- Turns the hollow input shaft of a robot's forearm-roll reducer. Datum: the shaft's end face.
- The shaft end is 54 mm across with a 36 mm bore, and has six M4 threads, 4.5 deep, on a 45 mm circle.
- A fixed-length belt, 5 mm pitch with round teeth and 9 mm wide, runs centred 14 mm beyond the end face. It comes from a 24-tooth motor pulley, and the ratio is 1.5.
- The motor pulley guides the belt on the side away from the shaft; the other side needs guiding here.
- The belt is slipped on from the free end.
- A cable tube, 34 mm outside, passes through the middle and turns at another speed.
- Motor: 3,000 rpm, 3.8 N m peak.
- 300 a year.

A ratio of 1.5 on 24 teeth gives 36 teeth, 56.2 mm over their tips. At peak the pulley passes 3.8 x 1.5 = 5.7 N m, a belt pull of 5.7 / 0.0286 = 199 N. That is light work for aluminium, so I turn it from bar and mill the grooves.

The bore is 36 mm, which leaves 1 mm round the cable tube. A recess 2 mm deep fits over the shaft's 54 mm end and centres the pulley.

The 62 mm hub ends as a flange beside the teeth, on the shaft's side. The other end is open, so the belt slides on. The teeth run from 8.5 to 21 mm and take the 9 mm belt with room to spare.

Six M4 screws pass lengthwise between bore and teeth. The holes are turned by 5°, half a tooth pitch, so they lie under the lands, where the metal is thickest.

CAD program (build123d, mm):

```python
"""Hollow pulley."""

import math
from collections import namedtuple
from build123d import *

STOCK = 3  # on every cast face that is machined
PITCH = {3: 0.5, 4: 0.7, 5: 0.8, 6: 1, 8: 1.25, 10: 1.5, 12: 1.75, 20: 1.5, 40: 1.5}
CLEAR = {3: 3.4, 4: 4.5, 5: 5.5, 6: 6.6, 8: 9, 10: 11, 12: 13.5}
SLOT_ROOM = 0.5  # a dowel that clocks enters a slot, which points at the pilot or pin that locates, and has this much room either way
CORD_DEPTH = 1.6
CORD_ROOM = 2.8
Motor = namedtuple("Motor", "frame length spigot pcd screw shaft shoulder reach key end_screw")
ROLL_MOTOR = Motor(60, 150, 50, 70, 5, 14, 10, 30, 5, 5)


def way(side):
    return Vector(*[int(side[0] + "1") * (side[1] == axis) for axis in "XYZ"])


def point(side, level, u=0, v=0):
    return Vector({"X": (level, u, v), "Y": (u, level, v), "Z": (u, v, level)}[side[1]])


def seat(side, level, u=0, v=0):
    """The place of a part whose own z axis looks toward that side."""
    return Location(Plane(point(side, level, u, v), x_dir=point(side, 0, 1, 0), z_dir=way(side)))


def polar(radius, angle, at=(0, 0)):
    return at[0] + radius * math.cos(math.radians(angle)), at[1] + radius * math.sin(math.radians(angle))


def ring(pcd, count, start=0, at=(0, 0)):
    return [polar(pcd / 2, start + k * 360 / count, at) for k in range(count)]


def box(u0, u1, v0, v1, radius=0):
    return [(u0, v0, radius), (u1, v0, radius), (u1, v1, radius), (u0, v1, radius)]


def disc(d, at=(0, 0)):
    return [(*at, d / 2)]


def bar(u, v, half_u, half_v):
    """An oblong with round ends."""
    return box(u - half_u, u + half_u, v - half_v, v + half_v, min(half_u, half_v))


def contour(corners, place):
    """The face inside corners (u, v, radius); a single corner is a circle. place turns (u, v) into a point."""
    if len(corners) == 1:
        u, v, radius = corners[0]
        return Face(Wire([Edge.make_circle(radius, Plane(place(u, v), x_dir=place(1, 0) - place(0, 0), z_dir=(place(1, 0) - place(0, 0)).cross(place(0, 1) - place(0, 0))))]))
    spots, turns, edges = [place(*c[:2]) for c in corners], [], []
    for k, (corner, spot) in enumerate(zip(corners, spots)):
        radius = corner[2] if len(corner) > 2 else 0
        back, ahead = (spots[k - 1] - spot).normalized(), (spots[(k + 1) % len(spots)] - spot).normalized()
        half = math.radians(back.get_angle(ahead)) / 2
        run = radius / math.tan(half)
        turns.append((spot + back * run, spot + (back + ahead).normalized() * (radius / math.sin(half) - radius), spot + ahead * run) if radius else (spot,))
    for turn, following in zip(turns, turns[1:] + turns[:1]):
        if len(turn) == 3:
            edges.append(Edge.make_three_point_arc(*turn))
        if (turn[-1] - following[0]).length > 1e-6:
            edges.append(Edge.make_line(turn[-1], following[0]))
    return Face(Wire(edges))


def outline(axis, level, corners):
    return contour(corners, lambda u, v: point("+" + axis, level, u, v))


def pad(axis, start, end, corners, draft=0, edge=0, mode=Mode.ADD):
    """Extrudes an outline from one level to another, with draft and a rounded far edge."""
    plane = Plane(seat("-+"[end > start] + axis, start))
    flat = [(*tuple(plane.to_local_coords(point("+" + axis, start, u, v)))[:2], *radius) for u, v, *radius in corners]
    clockwise = sum(a[0] * b[1] - a[1] * b[0] for a, b in zip(flat, flat[1:] + flat[:1])) < 0
    with BuildPart() as feature:
        extrude(contour(flat[::-1] if clockwise else flat, Vector), amount=abs(end - start), dir=(0, 0, 1), taper=draft)
        if edge:
            fillet(feature.faces().sort_by(Axis.Z)[-1].edges(), edge)
    add(plane * feature.part, mode=mode)


def spin(axis, profile, at=(0, 0), mode=Mode.ADD):
    """Revolves a profile of (r, level, radius) about a line along that axis."""
    sketch = contour(profile, lambda r, level: point("+" + axis, level, at[0] + r, at[1]))
    revolve(sketch, Axis(point("+" + axis, 0, *at), way("+" + axis)), mode=mode)


Facing = namedtuple("Facing", "side level bounds")
Pocket = namedtuple("Pocket", "side mouth floor bounds radius")
Bore = namedtuple("Bore", "side mouth floor d cored at lead", defaults=(0, (0, 0), 0.8))  # an H7 seat; without a lead-in, a plain recess
Drill = namedtuple("Drill", "side mouth floor d points kind", defaults=("through",))  # or "flat", "ream"
Slot = namedtuple("Slot", "side mouth floor d at centre")  # for a dowel; it points at the centre
Tap = namedtuple("Tap", "side mouth depth m points through", defaults=(False,))
SlantTap = namedtuple("SlantTap", "place depth m")
FaceGroove = namedtuple("FaceGroove", "side level bore")  # for an O-ring


def on_slot(f, out, across):
    """The point so far outward from the middle of a slot, and so far to its side."""
    heading = math.degrees(math.atan2(f.at[1] - f.centre[1], f.at[0] - f.centre[0]))
    return polar(across, heading + 90, polar(out, heading, f.at))


def cutters(f):
    """The solids that one machined feature takes away."""
    if isinstance(f, Facing):
        return [Solid.extrude(outline(f.side[1], f.level, box(*f.bounds)), way(f.side) * (STOCK + 2))]
    if isinstance(f, Pocket):
        return [Solid.extrude(outline(f.side[1], f.floor, box(*f.bounds, f.radius)), way(f.side) * abs(f.mouth - f.floor))]
    if isinstance(f, Slot):
        r = f.d / 2
        corners = [(*on_slot(f, out, across), r) for out, across, _ in bar(0, 0, r + SLOT_ROOM, r)]
        return [Solid.extrude(outline(f.side[1], f.floor, corners), way(f.side) * abs(f.mouth - f.floor))]
    if isinstance(f, SlantTap):
        return [f.place * cutters(Tap("+Z", 0, f.depth, f.m, [(0, 0)]))[0]]
    if isinstance(f, FaceGroove):
        return [seat(f.side, f.level) * Solid.revolve(contour(box(f.bore / 2, f.bore / 2 + CORD_ROOM, -CORD_DEPTH, 0), lambda r, z: Vector(r, 0, z)), 360, Axis.Z)]
    if isinstance(f, Bore):
        r, depth = f.d / 2, abs(f.mouth - f.floor)
        profile, places = [(r, -depth), (r, -f.lead), (r + f.lead, 0)] if f.lead else [(r, -depth), (r, 0)], [f.at]
    elif isinstance(f, Drill):
        profile, places = [(f.d / 2, -abs(f.mouth - f.floor)), (f.d / 2, 0)], f.points
    else:
        run_out = [] if f.through else [(tap_drill(f.m) / 2, -f.depth - 3 * PITCH[f.m]), (tap_drill(f.m) / 2, -f.depth)]
        profile, places = [*run_out, (f.m / 2, -f.depth), (f.m / 2, 0)], f.points
    hole = Solid.revolve(contour([(0, profile[0][1]), *profile, (0, 0)], lambda r, z: Vector(r, 0, z)), 360, Axis.Z)
    return [seat(f.side, f.mouth, u, v) * hole for u, v in places]


def machine(features):
    """Cuts the faces and bores, and then the holes, from the part that is being built."""
    for kinds in ((Facing, Pocket), (Bore, FaceGroove), (Drill, Slot), (Tap, SlantTap)):
        if solids := [solid for f in features if isinstance(f, kinds) for solid in cutters(f)]:
            add(solids, mode=Mode.SUBTRACT)


def tap_drill(m):
    return round(m - PITCH[m] + 0.01, 1)


A4_SEAT = -207
BELT_PITCH = 5
A4_PULLEY_TEETH = 36


def pitch_radius(teeth):
    return teeth * BELT_PITCH / (2 * math.pi)


A4_MOTOR_SEAT = -129


def chamfered(profile):
    spots, corners = [Vector(*p[:2]) for p in profile], []
    for k, (spot, (_, _, *size)) in enumerate(zip(spots, profile)):
        neighbours = (spots[k - 1], spots[(k + 1) % len(spots)]) if size else ()
        corners += [spot + (other - spot).normalized() * size[0] for other in neighbours] or [spot]
    return [(round(c.X, 4), round(c.Y, 4)) for c in corners]


A4_SHAFT = (36, 44)
BELT_LAND, GROOVE_DEPTH, GROOVE_R, GROOVE_FLARE, GROOVE_TIP = 0.57, 2.2, 1.6, 10, 0.5  # HTD 5M: the groove opens to 4.3 over its rounded tips
BELT_AT = 14.5
A4_INPUT, A4_INPUT_END, A4_INPUT_HOLES = 54, 39.5, ring(45, 6, 180 / A4_PULLEY_TEETH)
A4_BELT_AT = A4_MOTOR_SEAT - ROLL_MOTOR.shoulder - BELT_AT - A4_SEAT - A4_INPUT_END
A4_TEETH = (A4_BELT_AT - 5.5, A4_BELT_AT + 7)


def tip_radius(teeth):
    return round(pitch_radius(teeth) - BELT_LAND, 2)


def toothed(teeth):
    """The outline of a pulley. Each groove is a V, rounded at its bottom and its tips; the first lies on +x."""
    tip, slope = tip_radius(teeth), math.sin(math.radians(GROOVE_FLARE))
    apex = tip - GROOVE_DEPTH + GROOVE_R - GROOVE_R / slope
    mouth = GROOVE_FLARE - math.degrees(math.asin(apex * slope / tip))
    return [(*polar(r, k * 360 / teeth + angle), radius) for k in range(teeth) for r, angle, radius in ((tip, -mouth, GROOVE_TIP), (apex, 0, GROOVE_R), (tip, mouth, GROOVE_TIP))]


def belt_grooves(teeth, low, high):
    with BuildPart() as gaps:
        pad("Z", low, high, disc(2 * tip_radius(teeth) + 2))
        pad("Z", low, high, toothed(teeth), mode=Mode.SUBTRACT)
    add(gaps.part, mode=Mode.SUBTRACT)


HOLLOW_PULLEY = [(A4_INPUT / 2, -2, 0.5), (31, -2, 0.5), (31, A4_TEETH[0]), (tip_radius(A4_PULLEY_TEETH), A4_TEETH[0]), (tip_radius(A4_PULLEY_TEETH), A4_TEETH[1]),
                 (A4_SHAFT[0] / 2, A4_TEETH[1], 0.5), (A4_SHAFT[0] / 2, 0), (A4_INPUT / 2, 0)]
HOLLOW_PULLEY_CUTS = [Drill("+Z", A4_TEETH[1], 0, CLEAR[4], A4_INPUT_HOLES)]

with BuildPart() as pulley:
    spin("Z", chamfered(HOLLOW_PULLEY))
    machine(HOLLOW_PULLEY_CUTS)
    belt_grooves(A4_PULLEY_TEETH, *A4_TEETH)

result = pulley.part
```
